This part carries a greenhouse robot along a pair of heating pipes and keeps it on them. At the robot's driven end, its axle also carries a floor tyre. Distances run outward from the shoulder of the axle's 38 mm collar.

1. Axle: 30 mm, with a 2 mm fillet at the shoulder and a key 8 mm wide that stands 3 mm proud.
2. Pipe: 51 mm across, its centre at 0, its top 49 mm below the axle's centre.
3. The pipes of a pair are joined at their ends by a bend that lies between them.
4. The bearing block ends at −45 mm. The next hub starts at 51 mm, and its tyre at 56 mm.
5. The floor is 100 mm below the axle's centre.
6. Load: 2.5 kN downward on uneven pipes, and 100 N m peak torque.
7. Damp air; 200 a year.

The pipe's height fixes the tread at 98 mm. It runs from −40 to 20 mm, so the pipe's centre stays on it as the robot drifts.

One flange of 142 mm guides it, on the outside of the pipe, since the bend would catch an inner one. A 45° cone leads up to the flange and meets the pipe after 9.4 mm of drift. The flange clears the floor by 29 mm and the tyre by 11 mm.

The hub can only start at the collar, so the inner part of the tread is a cup round it, with a 7 mm wall. Left solid down to the collar, it would weigh 1.4 kg more. The load stays within 9.4 mm of the solid web.

It is turned in one piece from C45, with a broached keyway. At 100 N m the key presses with 6.7 kN, about 60 MPa on its flank. Zinc plating resists the damp.

The model, in build123d:

```python
"""Pipe roller."""

import functools
import math
from build123d import *

LEAD_IN = 0.5
WHEEL_D = 200
WHEEL_HUB = 60
WHEEL_X = 356
BLOCK_X = 150
BLOCK_L = 80
AXLE_D = 30
AXLE_COLLAR_L = 45
ROLLER_FILLET = 2
PIPE_D = 51
PIPE_ROLLER_D = WHEEL_D - 2 * PIPE_D  # a steel tread, level with the top of a heating pipe that lies on the floor
PIPE_FLANGE_D, PIPE_TREAD = 142, (235, 295)  # the flanges stand outside the pipes and pass the bend that joins them
PIPE_ROLLER_CUP, PIPE_ROLLER_HUB = 84, 57
KEY = (8, 7, 45, 4)  # DIN 6885: width, height, length, depth in the shaft
ROLLER_AT = BLOCK_L + AXLE_COLLAR_L
WHEEL_AT = WHEEL_X - WHEEL_HUB / 2 - BLOCK_X
PIPE_ROLLER_L = WHEEL_AT - ROLLER_AT
once = functools.cache


def outline(corners, inset=0):
    """A closed outline through corners (x, y) or (x, y, radius), moved in by inset."""
    turn = lambda a, b, c: (Vector(*b[:2]) - Vector(*a[:2])).get_signed_angle(Vector(*c[:2]) - Vector(*b[:2]), Vector(0, 0, 1))
    turns = [turn(corners[k - 1], c, corners[(k + 1) % len(corners)]) for k, c in enumerate(corners)]
    if sum(turns) < 0:
        return outline(corners[::-1], inset)
    points = [Vector(*p) for p in moved_in(corners, [inset] * len(corners))] if inset else [Vector(*c[:2]) for c in corners]
    rounds = []
    for k, (corner, point, angle) in enumerate(zip(corners, points, turns)):
        radius = max(corner[2] - inset * math.copysign(1, angle), 0) if len(corner) > 2 and corner[2] else 0
        reach = radius * math.tan(math.radians(abs(angle) / 2))
        back, on = (points[k - 1] - point).normalized(), (points[(k + 1) % len(points)] - point).normalized()
        rounds.append((point + back * reach, point + on * reach, -math.copysign(radius, angle)))
    with BuildSketch() as sketch:
        with BuildLine():
            for (start, end, radius), following in zip(rounds, rounds[1:] + rounds[:1]):
                if radius:
                    RadiusArc(start, end, radius)
                Line(end, following[0])
        make_face()
    return sketch.sketch


def block(x, y, z):
    return Solid.make_box(x[1] - x[0], y[1] - y[0], z[1] - z[0], Plane((x[0], y[0], z[0])))


def moved_in(corners, insets):
    """The corners of a counter-clockwise outline, after each side has moved in by its own inset."""
    sides = []
    for a, b, inset in zip(corners, corners[1:] + corners[:1], insets):
        normal = Vector(a[1] - b[1], b[0] - a[0]).normalized()
        sides.append((normal, normal.dot(Vector(*a[:2])) + inset))
    return [((c * n.Y - d * m.Y) / m.cross(n).Z, (d * m.X - c * n.X) / m.cross(n).Z) for (m, c), (n, d) in zip(sides[-1:] + sides, sides)]


def turned(profile):
    """A solid of revolution about z, from corners (diameter, z) or (diameter, z, fillet)."""
    corners = [(d / 2, *rest) for d, *rest in profile]
    with BuildPart() as body:
        with BuildSketch(Plane.XZ):
            if any(len(corner) > 2 for corner in corners):
                add(outline(corners))
            else:
                Polygon(*corners, align=None)
        revolve(axis=Axis.Z)
    return body.part


def keyway(bore, width, depth, z0, z1):
    return block((0, bore / 2 + depth), (-width / 2, width / 2), (z0, z1))


KEYWAY_DEPTH = KEY[1] - KEY[3] + 0.3
TREAD_FROM, TREAD_TO = (x - BLOCK_X - ROLLER_AT for x in PIPE_TREAD)
FLANGE_AT = TREAD_TO + (PIPE_FLANGE_D - PIPE_ROLLER_D) / 2
PIPE_ROLLER = [(AXLE_D + 2 * ROLLER_FILLET, 0), (PIPE_ROLLER_CUP, 0), (PIPE_ROLLER_CUP, TREAD_FROM + 1), (PIPE_ROLLER_CUP + 2, TREAD_FROM), (PIPE_ROLLER_D - 4, TREAD_FROM), (PIPE_ROLLER_D, TREAD_FROM + 2),
               (PIPE_ROLLER_D, TREAD_TO), (PIPE_FLANGE_D, FLANGE_AT), (PIPE_FLANGE_D, FLANGE_AT + 3), (PIPE_ROLLER_HUB, FLANGE_AT + 3), (PIPE_ROLLER_HUB, PIPE_ROLLER_L - 1), (PIPE_ROLLER_HUB - 2, PIPE_ROLLER_L),
               (AXLE_D + 1, PIPE_ROLLER_L), (AXLE_D, PIPE_ROLLER_L - LEAD_IN), (AXLE_D, ROLLER_FILLET)]


@once
def make_pipe_roller():
    with BuildPart() as roller:
        add(turned(PIPE_ROLLER))
        add(keyway(AXLE_D, KEY[0], KEYWAY_DEPTH, 0, PIPE_ROLLER_L), mode=Mode.SUBTRACT)
    return roller.part


result = make_pipe_roller()
```
